- Product: a gas barbecue with two infrared burners, each a gas-tight box closed in front by two glowing ceramic tiles. This part holds the tiles in the box and mounts the burner behind an opening in the bowl's wall.
- Datum: the centre of that opening, which is 65 × 272 mm with 4 mm corners.
- Tiles: each 75 × 140 × 12 mm, end to end along the opening. Fibre gasket, 2.2 mm when squeezed, lies between them, round them and in front of their edges.
- Box: thin stainless sheet, 81.4 × 288.6 mm outside. Its rim must be joined to this part without any leak.
- Mounting: six M4 screws through the bowl's wall at 49 mm to either side, at the middle and 120 mm each way along. Nobody can hold a nut behind.
- Heat: tiles at 850 °C, box at about 250 °C.
- Quantity: 8,000 a year.

The leak-tight joint settles the layout: one unbroken weld must run round the box, with every hole outside it. So the frame is a flat 1 mm plate of stainless 304, the same family as the box, laser cut to 114 × 294.6 mm.

Its window matches the bowl's opening. That leaves a 5 mm lap over the tiles' outer edges, enough to hold them through the gasket without hiding much of the glowing face.

At the ends the plate extends 3 mm past the box, a land for a 1 mm TIG fillet. At the sides it extends 16 mm, because the screws are there. Six 5.4 mm holes take self-clinching M4 nuts, so no spanner is needed behind. A nut 7.9 mm across stands 4.3 mm clear of the box, which leaves room for the fillet.

The plate has no bends and is symmetrical both ways, so either end can go to the front.

The model, in FreeCAD:

```python
"""Tile frame. Welded all round the pan's rim, it clamps the tiles in their gasket. Its nuts stand outside the seam."""

import FreeCAD as App
import Part
from FreeCAD import Vector

SIDES = (1, -1)
CLINCH4 = 5.4
BURNER_T = 1
BURNER_SCREW_X = 49
TILE_L = 140
TILE_W = 75
TILE_LAP = 5
GASKET_T = 2.2
WELD_LAND = 3  # of the tile frame beyond the pan's ends, for a fillet of 1
PAN_Y = TILE_L + 1.5 * GASKET_T
WINDOW = (TILE_W - 2 * TILE_LAP, 2 * (PAN_Y - GASKET_T - TILE_LAP))
BURNER_HOLES = [(s * BURNER_SCREW_X, y) for s in SIDES for y in (-120, 0, 120)]


def rounded_plate(length, width, radius):
    plate = Part.makeBox(length, width, BURNER_T, Vector(-length / 2, -width / 2, 0))
    uprights = [e for e in plate.Edges if abs(e.tangentAt(e.FirstParameter).z) > 0.9]
    return plate.makeFillet(radius, uprights)


window = rounded_plate(*WINDOW, 4)
holes = [Part.makeCylinder(CLINCH4 / 2, BURNER_T, Vector(x, y, 0)) for x, y in BURNER_HOLES]

frame = rounded_plate(2 * BURNER_SCREW_X + 16, 2 * (PAN_Y + BURNER_T + WELD_LAND), 2)
result = frame.cut([window] + holes)
Part.show(result)
```
